We need the piece that carries both rear motors under a drone's rear guards and latches its battery door. Datum: floor under the rotors' middle, tail to +x, mm.

- Motors: 8 x 16, upright at (32.5, ±34), lower ends z 24.1. Propellers are pressed on from above with 40 N; a soft foot below can't take that. The foot has a groove 6 across, z 18.1 to 19.0, for a lip to hold it. Two 0.8 leads run from each motor's lower end to the middle.
- Motor caps: seat at z 35.7, radius 5.5; each has a sprung loop outboard, 4.8 wide inside, its legs reaching 44° round. A cover 4.8 wide and 4.8 high runs inboard from each to y ±9.4, and flares to 6.6 wide at that end; its toes, 1.75 high, run on under the guard's edge to y ±8.2.
- Frame: bosses 2.6 across for 1.2 screws at (16.4, ±58), (57.4, ±56), (8.3, ±17.4), (46, ±8.4); ends z 46.2, 45.9, 40.5, 39.3. The guards' openings have radius 25 about the motors; their lower edge lies at z 37.5 out to y ±9, and climbs at 9° from there.
- Belly: 1.2 screws at (38, ±15.1), z 31.8. Its rim is at z 32.4, its outside at y ±13.1.
- Canopy: a 1.2 screw at (39.5, 0), head at z 42.4, driven from below after this piece is on.
- Door: top edge at x 47.9, z 36.2, opened by finger.
- Tail lamps: 1.8 lenses at (51, ±58.3), facing down. Two 0.4 leads run from each, inside the guard, to the middle.
- Battery leads: two, 1.3 thick, need strain relief near x 32.

A crash puts 5 N on a pod. 50,000 a year.

One polypropylene moulding does it all: a 0.7 mm floor that closes the guards from below, two motor pods, and the latch.

Each pod grips its motor between four ribs at 7.92 mm. The ribs step inward 0.3 mm under the motor, so the 40 N of pressing lands on plastic ledges and not on the foot. An arm and two struts, which taper from 1.2 mm thick at the guard to 0.8 mm low on the pod, hold the pod. The forward strut is swung by 3° about its guard end, which moves its root clear of the cap loop's leg. A lug outboard catches the loop.

The latch is a tongue 10 mm wide and 1.6 mm thick, with its hook 15.5 mm from the root. The hook overlaps the door by 1 mm, and lifting it that far takes 3 x 1300 x 3.4 x 1 / 15.5³ = 3.6 N. The 3.4 mm hole through the tongue, for the canopy screw's driver, takes off about 8%, which leaves 3.3 N.

Screw heads sink into wells, and the frame's bosses stand in 0.6 mm sockets above them. Lamp lenses press into 1.7 mm seats. A comb with 1 mm slots grips the 1.3 mm battery leads.

The model, in build123d:

```python
"""Rear carrier."""

from functools import cache
from math import cos, radians, sin, tan
from build123d import *

WALL = 0.7
STOUT = 0.9  # ribs and lips that carry a load
DRAFT = 1
FINE_DRAFT = 0.5
GAP = 0.1
FAR = 90  # reach of trimming bodies
PILOT_D = 1.1
SHORT_PILOT_D = 0.95
SHORT_CLEAR_D = 1.4
SHORT_WELL_D = 2.6
SHORT_BOSS_D = 2.6
SHORT_SEAT_T = 0.6
SOCKET = 0.6  # each boss stands this deep in a socket of the piece that is screwed to it
ROTOR_X, ROTOR_Y = 32.5, 34
STEP = 14  # the rear rotors stand this much higher
JOINT_Z = 21.7  # where a front pod meets its cap
GUARD_R = 25
REAR_Z, DIHEDRAL, UNDER_DIHEDRAL, SPINE_H = 46, 8, 9, 5.7
SPINE_Y = ROTOR_Y - GUARD_R
WAIST_Y = 14.3
WAIST_X = 2.9
TAIL_X = 50
PLAN = [(-57.5, -13, 15), (-64.5, -33, 50), (-68, -63.3, 14), (-2, -62.8, 12), (-2, -WAIST_Y, 1.2), (4.3, -WAIST_Y, 1.2),
        (3.2, -30, 30), (9.3, -62.3, 6), (65.5, -62.3, 8), (61.5, -24.5, 25), (TAIL_X, -11, 4)]  # x, y, corner radius
CANOPY_SCREWS = [(-26, 41), (39.5, 43)]  # x and height of the seats
CARRIER_SPRUE = (CANOPY_SCREWS[1][0], 0)
SPRUE_HOLE = 3.4
CORNER_SCREWS = [(16.4, 58), (57.4, 56)]
WAIST_SCREW, TAIL_SCREW = (8.3, 17.4), (46, 8.4)
GUARD_SCREWS = [*CORNER_SCREWS, WAIST_SCREW, TAIL_SCREW]
GUARD_SEAT = 3.2  # the bosses end this far under the guard's top, so that the heads lie flush
LEAD_R, LEAD_PEG_D, LEAD_PEG_H, LEAD_PEGS = 27.3, 1, 1.6, (60, 72, 84, 96, 108)  # the tail lamps' leads weave between pegs, about the rotor and from outboard
POD_R, POD_END_R, POD_L = 5.45, 4.85, 17.6
POD_BORE, POD_SEAT = 7.92, (-5, -7.8)  # the straight band in which four ribs grip the 8 mm can
POD_LEDGE_R, POD_LEDGE_GAP = 3.1, 0.3  # the ribs step in just under the motor, and stop it when a propeller is pressed on
POD_MOUTH = 6  # its lip lies in the foot's groove
SLOT_W, SLOT_TOP = 3, -7.5
ARM_W, ARM_H, ARM_L = 4.8, 3, 25.8
DUCT_W = ARM_W - 2 * WALL
BEAM_W = 5.4
BRACE_Y, BRACE_PITCH, BRACE_COUNT, BRACE_TOP = 9.4, 3.2, 6, -0.2  # zigzag ribs for an arm that deepens toward its root; these arms don't, and have none
SHORT_ARM = (ARM_L, ARM_H, ARM_H - 0.5, DUCT_W)
LUG_W, LUG_H, BARB = 4.4, 2, 0.5
CAP_R = 5.5
COVER_L = 24.6
BLEND = [(2.6, 0), (1.1, 0.25), (0, 0.9)]  # the cover flares toward the frame: distance from its end, growth
STRUT_T, STRUT_H, STRUT_ROOT = 1.1, 2.6, 5.2
STRUTS = [(-44, 27.5, 3), (58, 30.5, 0)]  # degrees from outboard at the guard, reach, and the skew that sets a root clear of the cap's loop
MOTOR_L = 16
MOTOR_Z = 4.4  # its face bears on four ribs of the cap
MOTOR_END_Z = MOTOR_Z - MOTOR_L
POD_LEDGE_Z = MOTOR_END_Z - POD_LEDGE_GAP
FOOT_Z = STOUT - POD_L
LAMP_LENS_L = 1.9
LAMP_SEAT_D, LAMP_SEAT_L = 1.7, 0.8  # the lens is pressed into it
TAIL_LAMP = (51, 58.3)
BELLY_Y = 13.1
BELLY_TOP = 32.4
BELLY_Z = 8.4
SKIRT_Y, SKIRT_T = BELLY_Y + 0.2, 0.9  # the rear carrier's skirt, which the belly's rim bears on
BELLY_SCREWS = [(-5.3, 15.3, 20.3), (38, 15.1, 27.5)]  # x, y, foot of the boss
BELLY_SEAT_Z = BELLY_TOP - SOCKET
HINGE_X = 44
HINGE_Z = BELLY_Z + WALL / 2
HINGE_R = 1.75
DOOR_LEAN, DOOR_H, DOOR_DEPTH = 4.5, 27.7, 3.75
DOOR_FRONT = HINGE_R - DOOR_DEPTH
BRIDGE_X, BRIDGE_Y = 31.3, 7.1
LATCH_X, LATCH_END, LATCH_W, LATCH_T, LATCH_SLIT = 32.7, 50.5, 10, 1.6, 1
LATCH_DROP = 1.6
LATCH_PLAY = 0.3
COMB_PITCH, COMB_SLOT, COMB_H = 3, 1, 2.8  # a comb on the rear carrier grips the pigtail's leads
LAMP_WIRE = 0.4


def slope(angle):
    return tan(radians(angle))


def rear_z(y):
    """Height of the rear guards' top, which is level along the spine."""
    return REAR_Z + slope(DIHEDRAL) * (max(abs(y), SPINE_Y) - ROTOR_Y)


def floor_z(y):
    """Height of the rear carrier's underside."""
    return rear_z(0) - SPINE_H + slope(UNDER_DIHEDRAL) * (max(abs(y), SPINE_Y) - SPINE_Y)


def outline(corners, grow=0):
    """A polygon of (u, v) or (u, v, radius) corners, grown all round."""
    with BuildSketch() as sketch:
        with BuildLine():
            Polyline([c[:2] for c in corners], close=True)
        make_face()
        for u, v, radius in (c for c in corners if len(c) > 2 and c[2]):
            fillet(sketch.vertices().sort_by_distance((u, v, 0))[0], radius)
        if grow:
            offset(amount=grow, kind=Kind.INTERSECTION)
    face = sketch.face()
    return face if face.normal_at().Z > 0 else -face


def both_sides(corners):
    """The corners of the left side, followed by their mirror images."""
    return corners + [(c[0], -c[1], *c[2:]) for c in reversed(corners)]


def rectangle(x0, x1, y0, y1, radius=0):
    return [(x0, y0, radius), (x1, y0, radius), (x1, y1, radius), (x0, y1, radius)]


def drafted(face, z0, z1, angle=0):
    """The face at z0, closing in by the angle on its way up or down to z1."""
    way = (0, 0, 1 if z1 > z0 else -1)
    with BuildPart() as body:
        extrude(Pos(0, 0, z0) * face, amount=abs(z1 - z0), dir=way)
        if angle:
            draft(body.faces().sort_by(Axis.Z)[1:-1], Plane((0, 0, z0), z_dir=way), angle)
    return body.part


def brick(x0, x1, y0, y1, z0, z1, angle=0, radius=0):
    return drafted(outline(rectangle(x0, x1, y0, y1, radius)), z0, z1, angle)


def across(corners, y0=-FAR, y1=FAR, grow=0):
    """A side view (x, z) extruded from y0 to y1."""
    side = Plane.XZ.offset(-y0) * outline(corners, grow)
    with BuildPart() as body:
        extrude(side, amount=y1 - y0, dir=(0, 1, 0))
    return body.part


def along(corners, x0=-FAR, x1=FAR):
    """A front view (y, z) extruded from x0 to x1."""
    front = Plane.YZ.offset(x0) * outline(corners)
    with BuildPart() as body:
        extrude(front, amount=x1 - x0, dir=(1, 0, 0))
    return body.part


def turned(corners):
    """A half section (r, z) revolved about z."""
    half = Plane.XZ * outline(corners)
    with BuildPart() as body:
        revolve(half, Axis.Z)
    return body.part


def post(x, y, d, z0, z1, angle=0):
    """A round boss or hole, d across at z0 and closing in by the angle toward z1."""
    end = d / 2 - abs(z1 - z0) * slope(angle)
    return Pos(x, y, 0) * turned([(0, z0), (d / 2, z0), (end, z1), (0, z1)])


def pilot(x, y, z0, z1, angle=0, d=PILOT_D):
    """The hole for a screw that enters at z0 and points up, with its lead-in."""
    r = d / 2
    return Pos(x, y, 0) * turned([(0, z0), (r + 0.2, z0), (r, z0 + 0.3), (r - (z1 - z0) * slope(angle), z1), (0, z1)])


def under_rear(height, drop):
    """What lies on the left side under the rear guard's top or floor, lowered by drop."""
    return along([(-FAR, height(FAR) - drop), (-SPINE_Y, height(0) - drop), (0, height(0) - drop), (0, -FAR / 2), (-FAR, -FAR / 2)])


def guard_seat_z(y):
    """Where a boss of the frame stands on the rear carrier."""
    return rear_z(y) - GUARD_SEAT


def round_rear_rotor(r, turn):
    """The point r from the right rear rotor's axis, so many degrees aft of outboard."""
    return ROTOR_X + r * sin(radians(turn)), ROTOR_Y + r * cos(radians(turn))


def lamp_seat_z():
    """The face of a tail lamp's base; its lens ends level with the guard's underside."""
    return floor_z(TAIL_LAMP[1]) + LAMP_LENS_L


def pod_body(reach, depth, root, _):
    """A pod with its arm, gusset and lug, still solid."""
    half = ARM_W / 2
    foot = half - POD_L * slope(FINE_DRAFT)
    with BuildPart() as arm:
        add(across([(-half, 0), (half, 0), (foot, -POD_L), (-foot, -POD_L)]))
        if root > depth:
            flare = [(half - GAP, POD_R + 1), (BEAM_W / 2, COVER_L - 2), (BEAM_W / 2, reach + 1)]
            add(drafted(outline(flare + [(-x, y) for x, y in reversed(flare)]), 0, -root - 1, FINE_DRAFT))
        add(along([(0, 0), (reach, 0), (reach, -root), (COVER_L, -root), (7.2, -depth, 2), (POD_END_R + 0.9, -POD_L, 0.5), (0, -POD_L)]), mode=Mode.INTERSECT)
    with BuildPart() as lug:
        add(turned([(0, 0), (POD_R + GAP, 0), (CAP_R + GAP + BARB, -1.2), (CAP_R + GAP + BARB, -LUG_H), (0, -LUG_H)]))
        add(brick(-LUG_W / 2, LUG_W / 2, -FAR, 0, -LUG_H, 0), mode=Mode.INTERSECT)
    with BuildPart() as pod:
        add(turned([(0, 0), (POD_R, 0), (POD_END_R, -POD_L, 0.5), (0, -POD_L)]))
        add([arm.part, lug.part])
    return pod.part


def can_ribs(low, high):
    """Two crossing blades, which leave four ribs in a pod or a cap; they grow from low to high."""
    return [Rot(0, 0, turn) * brick(-CAP_R, CAP_R, -WALL / 2, WALL / 2, low, high, -FINE_DRAFT) for turn in (-45, 45)]


def pod_inside_r(z):
    return POD_R - WALL + (POD_R - POD_END_R) * z / POD_L


def pod_room(reach, depth, root, duct):
    """The motor's bore with its ribs and their ledges, and the duct that leads its wires up and along the arm"""
    r, half, bed = POD_BORE / 2, duct / 2, WALL - depth
    foot = half - POD_L * slope(FINE_DRAFT)
    with BuildPart() as bore:
        add(turned([(0, 0), (pod_inside_r(0), 0), (pod_inside_r(FOOT_Z), FOOT_Z), (0, FOOT_Z)]))
        add(can_ribs(1, -POD_L), mode=Mode.SUBTRACT)
        add(turned([(0, 0), (r + 0.5, 0), (r + 0.08, -1), *((r, z) for z in POD_SEAT), (r - 0.04, POD_LEDGE_Z),
                    (POD_LEDGE_R, POD_LEDGE_Z), (POD_LEDGE_R - 0.05, FOOT_Z), (0, FOOT_Z)]))
    with BuildPart() as room:
        add(along([(0, 0), (reach + 2, 0), (reach + 2, WALL - root), (COVER_L, WALL - root), (6.45, bed, 2.7), (POD_END_R + 0.2, FOOT_Z), (0, FOOT_Z)]))
        add(across([(-half, 0), (half, 0), (foot, -POD_L), (-foot, -POD_L)]), mode=Mode.INTERSECT)
        add(bore.part)
        if root > depth:
            brace = brick(-duct, duct, -WALL / 2, WALL / 2, BRACE_TOP, -root, -FINE_DRAFT)
            add([Pos(0, BRACE_Y + k * BRACE_PITCH) * Rot(0, 0, 45 * (-1) ** k) * brace for k in range(BRACE_COUNT)], mode=Mode.SUBTRACT)
    return room.part


def pod_slots(start=0):
    """Three cooling slots that run out through the pod's end."""
    half, flare = SLOT_W / 2, 0.2
    slot = across([(-half, SLOT_TOP, half - GAP), (half, SLOT_TOP, half - GAP), (half + flare, -POD_L - 1), (-half - flare, -POD_L - 1)], -POD_R - 1, -start)
    return [Rot(0, 0, turn) * slot for turn in (-90, 0, 90)]


@cache
def pod(arm):
    with BuildPart() as pod:
        add(pod_body(*arm))
        add([pod_room(*arm), post(0, 0, POD_MOUTH, -POD_L, FOOT_Z, -10), *pod_slots(2)], mode=Mode.SUBTRACT)
    return pod.part


def pod_place(end, side):
    """end: -1 at the nose, 1 at the tail; side: -1 left, 1 right."""
    return Pos(end * ROTOR_X, side * ROTOR_Y, JOINT_Z + STEP * (end > 0)) * Rot(0, 0, 180 * (side > 0))


def strut_top(turn):
    """A strut's upper edge at the pod and at the guard, as (radius, height) about the pod's joint."""
    y = ROTOR_Y + GUARD_R * cos(radians(turn))
    return (POD_R + 0.3, 0), (GUARD_R, floor_z(y) - JOINT_Z - STEP + 0.4)


def strut_place(turn, skew):
    """A strut runs along x from its pod, and is swung by skew about the point where it meets the guard."""
    return Rot(0, 0, turn - 90) * Pos(GUARD_R, 0) * Rot(0, 0, skew) * Pos(-GUARD_R, 0)


def strut(turn, reach, skew):
    (r0, z0), (r1, z1) = strut_top(turn)
    rise = (z1 - z0) / (r1 - r0)
    lower = lambda r: z0 + rise * (r - r0) - STRUT_H
    half, thin = STRUT_T / 2, STRUT_T / 2 - 16 * slope(DRAFT)
    with BuildPart() as rib:
        add(across([(POD_R - 1, z0), (r0, z0), (r1, z1), (reach + 0.3, z1 + 0.5), (reach, lower(reach), 0.4), (9, lower(9), 5), (POD_R - 1, -STRUT_ROOT)]))
        add(along([(-half - 0.1, 10), (half + 0.1, 10), (thin + 0.1, -6), (-thin - 0.1, -6)]), mode=Mode.INTERSECT)
    return strut_place(turn, skew) * rib.part


def door_place():
    return Pos(HINGE_X, 0, HINGE_Z) * Rot(0, DOOR_LEAN, 0)


def behind_belly():
    return door_place() * brick(DOOR_FRONT, FAR, -FAR, FAR, -FAR, FAR)


def cover_notch():
    """The gap in the rear carrier's floor that a cap's cover lies in."""
    half, z = ARM_W / 2 + 0.15, JOINT_Z + STEP
    gap = lambda w, y0, y1: across([(ROTOR_X - w, z), (ROTOR_X + w, z), (ROTOR_X + w + 1, z + 15), (ROTOR_X - w - 1, z + 15)], y0, y1)
    return gap(half, -ROTOR_Y, -BRIDGE_Y) + gap(half + BLEND[-1][1], SKIRT_T - SKIRT_Y, ARM_L - ROTOR_Y)


def tail_lamp_seat():
    """The left tail lamp's hole in the rear carrier, which flares below the band that grips the lens."""
    (x, y), r, top = TAIL_LAMP, LAMP_SEAT_D / 2, lamp_seat_z()
    return Pos(x, -y) * turned([(0, top), (r, top), (r, top - LAMP_SEAT_L), (r + 0.4, top - LAMP_LENS_L - 0.5), (0, top - LAMP_LENS_L - 0.5)])


HOOK_X = HINGE_X + HINGE_R + DOOR_H * slope(DOOR_LEAN) + LATCH_PLAY


@cache
def make_rear_carrier():
    place, start, low = pod_place(1, -1), WAIST_X + 0.6, floor_z(0)
    with BuildPart() as ring:
        add(post(ROTOR_X, -ROTOR_Y, 2 * GUARD_R - 0.2, BELLY_TOP, FAR))
        split(bisect_by=Plane.XZ.offset(SKIRT_Y), keep=Keep.TOP)
    with BuildPart() as skirt:  # it starts behind the frame's waist, which closes the seam
        top = floor_z(SKIRT_Y) + 2 * WALL
        add(along([(-SKIRT_Y, top), (0.1 - SKIRT_Y, BELLY_TOP), (SKIRT_T - 0.1 - SKIRT_Y, BELLY_TOP), (SKIRT_T - SKIRT_Y, top)]))
        add([brick(WAIST_X - 1.5, FAR, -FAR, FAR, top, 0, DRAFT)], mode=Mode.INTERSECT)
        add(under_rear(floor_z, -WALL), mode=Mode.INTERSECT)
        add(behind_belly(), mode=Mode.SUBTRACT)
    x, y, _ = BELLY_SCREWS[1]
    with BuildPart() as carrier:
        add(drafted(outline(both_sides(PLAN), -GAP), BELLY_TOP, FAR))
        add(under_rear(floor_z, -WALL), mode=Mode.INTERSECT)
        add([under_rear(floor_z, 0), brick(-FAR, start, -FAR, FAR, 0, FAR), ring.part], mode=Mode.SUBTRACT)
        add(drafted(outline([(0, 1), (0, SKIRT_T - GAP - SKIRT_Y), (15, SKIRT_T - GAP - SKIRT_Y), (23, 0.4 - SPINE_Y, 8), (BRIDGE_X, 0.4 - SPINE_Y), (BRIDGE_X, 1)]), BELLY_TOP, FAR), mode=Mode.SUBTRACT)
        add([skirt.part, post(x, -y, SHORT_BOSS_D + 0.6, BELLY_TOP, floor_z(y) + WALL + 0.3, -DRAFT), post(x, -y, SHORT_BOSS_D, BELLY_SEAT_Z, BELLY_TOP)])
        add(brick(x - WALL, x + WALL, -y, WALL - SKIRT_Y, BELLY_TOP, floor_z(y) + WALL / 2, -FINE_DRAFT))
        add(cover_notch(), mode=Mode.SUBTRACT)
        add([place * pod(SHORT_ARM), *(place * strut(*s) for s in STRUTS)])
        add([place * pod_room(*SHORT_ARM), pilot(x, -y, BELLY_SEAT_Z, floor_z(y), FINE_DRAFT, SHORT_PILOT_D)], mode=Mode.SUBTRACT)

        # Spring latch for the door, in a frame of ribs that the tail screws hold
        slit, high = LATCH_W / 2 + LATCH_SLIT, guard_seat_z(TAIL_SCREW[1]) + SOCKET
        add([brick(BRIDGE_X, LATCH_X, -slit, slit, low, high, FINE_DRAFT), brick(BRIDGE_X, TAIL_X - WALL - 0.6, -BRIDGE_Y, GAP - slit, low, high, FINE_DRAFT)])
        add(across([(LATCH_X - GAP, low), (HOOK_X, low), (HOOK_X, low - LATCH_DROP), (HOOK_X + 0.4, low - LATCH_DROP), (LATCH_END, low),
                    (LATCH_END, low + LATCH_T), (LATCH_X - GAP, low + LATCH_T)], -LATCH_W / 2, 0))
        add(brick(LATCH_X, FAR, -slit, -LATCH_W / 2, BELLY_TOP, FAR, radius=0.4), mode=Mode.SUBTRACT)

        # Sunk screws; the frame's bosses stand in their pads
        for x, y in GUARD_SCREWS:
            seat = guard_seat_z(y)
            add(post(x, -y, SHORT_WELL_D + 2 * WALL + 0.2, floor_z(y) + WALL / 2, seat + SOCKET, FINE_DRAFT))
            add([post(x, -y, SHORT_WELL_D, floor_z(y) - 2, seat - SHORT_SEAT_T), post(x, -y, SHORT_CLEAR_D, floor_z(y) - 2, seat),
                 post(x, -y, SHORT_BOSS_D + 0.2, seat, seat + 1)], mode=Mode.SUBTRACT)

        # Seat of the tail lamp, pegs for its leads, and the comb that takes the pull off the pigtail's solder joints
        x, y = TAIL_LAMP
        add(post(x, -y, LAMP_SEAT_D + 2 * STOUT, floor_z(y) + WALL / 2, lamp_seat_z(), DRAFT))
        add(tail_lamp_seat(), mode=Mode.SUBTRACT)
        for k, turn in enumerate(LEAD_PEGS):
            x, y = round_rear_rotor(LEAD_R - (LEAD_PEG_D + LAMP_WIRE) / 2 * (-1) ** k, turn)
            add(post(x, -y, LEAD_PEG_D, floor_z(y) + WALL / 2, floor_z(y) + WALL + LEAD_PEG_H, DRAFT))
        tooth = (COMB_PITCH - COMB_SLOT) / 2
        add([brick(BRIDGE_X, LATCH_X, y - tooth, y + tooth, low, low - COMB_H) for y in (-COMB_PITCH, 0)])
        mirror(about=Plane.XZ)
        add(post(*CARRIER_SPRUE, SPRUE_HOLE, BELLY_TOP, FAR), mode=Mode.SUBTRACT)  # lets a driver reach the canopy's screw
    return carrier.part


result = make_rear_carrier()
```
